- First gear on the motor of a robot vacuum's brush; one per robot, 100,000 a year.
- Shaft: steel, 2.3 mm, knurled to 2.32 mm over its last 3.6 mm. Heights are from the motor's mounting face: the shaft ends at 12 mm.
- Mate: PA6 gear with 48 teeth, module 0.6, pressure angle 20°, profile shift −0.3. Its axis is 19.2 mm away and its teeth lie from 8.1 to 12.1 mm.
- Free room: from screw heads at 4.1 mm up to a cover at 12.5 mm.
- Torque 7 mN m in normal running, 19 mN m at a jam.
- Speed about 8,500 rpm, greased, closed gear case.
- It must hold on the shaft without a key or screw, and run quietly.

A distance of 19.2 mm at module 0.6 makes 64 teeth in all, so the pinion has 16. Its profile shift is +0.3, the opposite of its mate's, which keeps the standard distance and thickens the teeth at the root.

Noise and wear decide the material. At 8,500 rpm the teeth pass at π × 0.0096 × 142 = 4.3 m/s. Acetal runs quietly against PA6 and keeps its size. Strength is no issue: a jam gives 19/4.8 = 4 N on a tooth, or 4/(4 × 0.6 × 0.3) = 6 MPa.

The gear is 4 mm wide, from 8 to 12 mm, so it covers nearly all of the mate's teeth and the whole knurl. A 2.24 mm bore is pressed onto the knurl, with a lead-in to start it straight. Some 3 mm of plastic between bore and tooth root takes the press.

It is injection moulded along its axis, with a pin gate on the end face inside the teeth.

The part in build123d (millimetres):

```python
"""Brush pinion. z = 0 is its end toward the motor, 8 mm from the motor's mounting face."""

import math
from build123d import *

SIDES = (1, -1)  # the two flanks of a tooth
DRAFT = 0.6
LEAD_IN = 0.35
SHIFT, BACKLASH = 0.3, 0.14
BRUSH_STAGES = [(0.6, 16, 48), (0.8, 12, 31)]


def polar(r, angle, centre=(0, 0)):
    return centre[0] + r * math.cos(math.radians(angle)), centre[1] + r * math.sin(math.radians(angle))


def poly(*corners):
    """A corner is (x, y), or (x, y, radius) if it is rounded."""
    with BuildSketch() as outline:
        Polygon(*[corner[:2] for corner in corners], align=None)
        for x, y, r in [corner for corner in corners if len(corner) == 3]:
            fillet(outline.vertices().sort_by_distance((x, y))[0], r)
    return outline.sketch


def teeth(module, count, shift, turn=0):
    """Involute spur teeth, 20 degrees pressure angle; one tooth points along `turn`."""
    pressure, pitch = math.radians(20), module * count / 2
    base, root, tip = pitch * math.cos(pressure), pitch + module * (shift - 1.25), pitch + module * (shift + 1)
    involute = lambda a: math.tan(a) - a
    thick = module * (math.pi / 2 + 2 * shift * math.tan(pressure)) - BACKLASH / 2
    half = lambda r: math.degrees(thick / 2 / pitch + involute(pressure) - involute(math.acos(min(base / r, 1))))
    low, step = max(base, root), 360 / count
    with BuildSketch() as outline:
        with BuildLine() as tooth:
            for s in SIDES:
                ThreePointArc(*(polar(r, s * half(r)) for r in (low, (low + tip) / 2, tip)))
                if root < base:
                    Line(polar(root, s * half(root)), polar(base, s * half(base)))
            Line(polar(tip, -half(tip)), polar(tip, half(tip)))
            Line(polar(root, half(root)), polar(root, step - half(root)))
        make_face([edge.rotate(Axis.Z, turn + k * step) for k in range(count) for edge in tooth.edges()])
    return outline.sketch


def drawn(outline, z0, z1, draft=DRAFT, at=Plane.XY):
    """The outline at z0, extruded to z1 and narrowing by its draft; z runs square to the plane `at`."""
    solids = []
    for face in outline.faces():
        face, way = face if face.normal_at().Z > 0 else -face, (0, 0, abs(z1 - z0))
        solid = Solid.extrude_taper(face, way, draft) if draft else Solid.extrude(face, way)
        solids.append((solid if z1 > z0 else solid.mirror(Plane.XY)).moved(at.location * Pos(0, 0, z0)))
    return Part(solids)


def spun(*profile, centre=(0, 0), at=Plane.XY):
    """A profile of (radius, z), revolved about an upright axis."""
    return Solid.revolve(Plane.XZ * poly(*profile).face(), 360, Axis.Z).rotate(Axis.Z, -90).moved(at.location * Pos(*centre))


def pad(outline, z0, z1, draft=DRAFT, at=Plane.XY):
    add(drawn(outline, z0, z1, draft, at))


def remove(*solids):
    add(list(solids), mode=Mode.SUBTRACT)


def seats(d, centres, mouth, floor, at=Plane.XY):
    """Bores with a lead-in at the mouth."""
    lead, r = math.copysign(LEAD_IN, floor - mouth), d / 2
    remove(*[spun((0, mouth), (r + LEAD_IN, mouth), (r, mouth + lead), (r, floor), (0, floor), centre=centre, at=at) for centre in centres])


stage = BRUSH_STAGES[0]
shaft = 2.3
width = 4

module, count, _ = stage
with BuildPart() as gear:
    pad(teeth(module, count, SHIFT), 0, width, 0)
    seats(shaft - 0.06, [(0, 0)], 0, width)

result = gear.part
```
